Each rotor of a tricopter tilts on a 4 mm shaft in two bearings. A printed block holds the outer one; this part closes the block's end and holds the inner one. One craft has three, so 60 are made a year.

Datum: the shaft's axis at the block's end face.

- Bearing: 4 × 9 × 4 mm, starting at the face; inner ring 5.6 mm across. Only its outer ring may be touched, and it must not escape outward.
- A 12 mm square wooden stub passes through, its centre 19 mm below the axis.
- The block is 28 mm wide, from 9 mm above the axis to 37 below. Above the stub it has an opening 12.2 mm wide and 13.4 deep, which starts 5.7 mm below the axis.
- An M3 bolt crosses that opening 7 mm inside the face, 9.4 mm below the axis.
- At one of the three places a neighbour's face lies 6 mm from the block's.
- Radial load: up to 140 N with the tilt servo stalled.

The bearing must be held radially and stopped outward. Within 6 mm of thickness I give it a reamed seat, 4 mm deep and 0.03 mm under size for a light press, then a 2 mm lip. The lip's 6.6 mm hole bears on the outer ring and clears the inner one by 0.5 mm all round. The seat's flared mouth takes 0.5 mm of its depth, so at 140 N it sees 140 / (9 × 3.5) = 4.4 MPa, well within ABS.

A tongue, 12 mm wide and 7.1 high, reaches 12 mm into the block's opening, and the cross bolt passes through it. One bolt then holds the cap without screws in its face. About 2 mm of plastic stays above and below the hole.

The stub runs through a 12.2 mm square hole and keeps the cap in line with the block. Pockets lighten the inner face and leave 1.8 mm of skin.

The part in CadQuery (millimetres):

```python
"""Hinge cap. Traps the inner bearing against the block; the block's upper bolt passes through its tongue.

The origin is the shaft's axis at the block's end face; z runs along the shaft, away from the block, and y points up.
"""

import cadquery as cq

STICK = 12
SOCKET = STICK + 0.2
LEAD_IN = 0.5
WALL = 1.8  # round the pockets that lighten the prints
BEARING_D = 9
BEARING_W = 4
LIP_D = 6.6
BEARING_SEAT = BEARING_D - 0.03
STUB_DROP = 19
BLOCK_X, BLOCK_L, CAP_L = 21, 22, 6
BLOCK_W, BLOCK_TOP, BLOCK_BOTTOM = 28, 9, 37
CAP_X = BLOCK_X + BLOCK_L
TONGUE_W, TONGUE_L, TONGUE_TOP = 12, 13, 5.8
BLOCK_BOLTS = ((36, -9.4), (38, -STUB_DROP))
CAP_POCKETS = ((10.1, -11, 4.2, 28), (0, -31, 22, 8))


def pocket(spots, wide, high, depth, radius=1.5):
    """Rounded pockets that lighten a print, along the plane's normal."""
    return cq.Workplane("XY").pushPoints(spots).rect(wide, high).extrude(depth).edges("|Z").fillet(radius)


STICK_HOLE = 3.2

part = (
    cq.Workplane("XY")
    .center(0, (BLOCK_TOP - BLOCK_BOTTOM) / 2)
    .rect(BLOCK_W, BLOCK_TOP + BLOCK_BOTTOM)
    .extrude(CAP_L)
    .edges("|Z and >Y")
    .fillet(7)
    .edges("|Z and <Y")
    .fillet(5)
    .faces(">Z")
    .edges()
    .chamfer(0.6)
)
for y, z, wide, high in CAP_POCKETS:
    part = part.cut(pocket([(y, z), (-y, z)] if y else [(y, z)], wide, high, CAP_L - WALL))

# A square socket for a stick, with a flared mouth.
socket = cq.Workplane("XY", origin=(0, -STUB_DROP, 0))
part = part.cut(socket.rect(SOCKET, SOCKET).extrude(CAP_L))
part = part.cut(socket.rect(SOCKET + 2 * LEAD_IN, SOCKET + 2 * LEAD_IN).extrude(LEAD_IN, taper=45))

tongue_h = STUB_DROP - SOCKET / 2 - TONGUE_TOP
tongue = (
    cq.Workplane("XY", origin=(0, -TONGUE_TOP - tongue_h / 2, LEAD_IN))
    .rect(TONGUE_W, tongue_h)
    .extrude(-(TONGUE_L - 1 + LEAD_IN))
    .faces("<Z")
    .edges()
    .chamfer(LEAD_IN)
)
part = part.union(tongue)

part = part.cut(cq.Workplane("XY").circle(BEARING_SEAT / 2).extrude(BEARING_W))
part = part.cut(cq.Workplane(obj=cq.Solid.makeCone(BEARING_SEAT / 2 + LEAD_IN, BEARING_SEAT / 2, LEAD_IN)))
part = part.cut(cq.Workplane("XY").circle(LIP_D / 2).extrude(CAP_L))

x, z = BLOCK_BOLTS[0]
part = part.cut(
    cq.Workplane("YZ", origin=(0, z, x - CAP_X)).circle(STICK_HOLE / 2).extrude(TONGUE_W / 2, both=True)
)

result = part
```
